We need a carrier for the customer's camera or sensor in a hand-launched survey aircraft. The payload is fixed to it on the bench, and both then go in through a top hatch.

Take the middle of the carrier as datum, x aft. It lies on a flat floor with two M3 threaded inserts at x 0, 36 mm to either side. The floor is open underneath from x -10 to x 56, 23 mm to either side, and from x -65 to x -21, 22 mm to either side. The battery can come back to x -42, and the speed controller starts at x 55. Away from the screw line, plugs and a fuse holder leave 60 mm of width. At the screw line the pod's foam walls stand 84 mm apart at the floor, and the hatch's opening above is 83 mm wide.

The payload weighs up to 300 g and has either a 1/4-20 thread or none, in which case it is strapped on. Pull-ups reach 4 g. It works in outdoor damp. Quantity: 3,000 a year.

The load is small: 0.3 kg × 4 × 9.81 = 12 N. A flat plate of 3 mm plywood, cut by laser, carries it and needs no mould.

The plate is 80 × 56 mm, which stays inside the 60 mm between the plugs. Only at the screw line does it grow two rounded ears, 10 mm wide, to reach the inserts 72 mm apart. Their 3.4 mm holes clear M3 screws. Over the ears the plate measures 72 + 10 = 82 mm, which leaves 1 mm to each wall and 0.5 mm to each side of the hatch's opening. With ears 12 mm wide it would measure 84 mm: it would have no play between the walls, and be 1 mm too long to go flat through the opening.

A slot of 30 × 6.6 mm along the middle takes the 1/4-20 screw. Its head hangs in the floor's rear opening, so with a head 10 mm across the payload can shift by about 17 mm fore and aft.

Four slots of 22 × 12 mm take straps for a payload without a thread. The straps pass under the plate in the floor's openings, so the front one may be 13 mm wide. At least 5 mm of wood stays between the slots and from them to the edge, and 3.3 mm round the screw holes.

CAD program (CadQuery, mm):

```python
"""Payload tray. The payload is screwed to it on the bench, and goes in with it through the hatch."""

import cadquery as cq

PLY = 3
M3_CLEAR = 3.4
PAYLOAD_TRAY = (80, 56)
PAYLOAD_EAR = 10  # the plate must go flat through the hatch's opening, 83 wide
PAYLOAD_SCREW_Y = 36
TRIPOD_SLOT = (30, 6.6)

ears = (
    cq.Workplane("XY")
    .slot2D(2 * PAYLOAD_SCREW_Y + PAYLOAD_EAR, PAYLOAD_EAR, 90)
    .extrude(PLY)
)

tray = (
    cq.Workplane("XY")
    .box(*PAYLOAD_TRAY, PLY, centered=(True, True, False))
    .edges("|Z")
    .fillet(6)
    .union(ears)
    .faces(">Z")
    .workplane(origin=(0, 0, 0))
    .slot2D(*TRIPOD_SLOT)
    .pushPoints([(0, -PAYLOAD_SCREW_Y), (0, PAYLOAD_SCREW_Y)])
    .circle(M3_CLEAR / 2)
    .rarray(46, 30, 2, 2)  # for a strap, if the payload has no thread
    .slot2D(22, 12)
    .cutThruAll()
)

result = tray
```
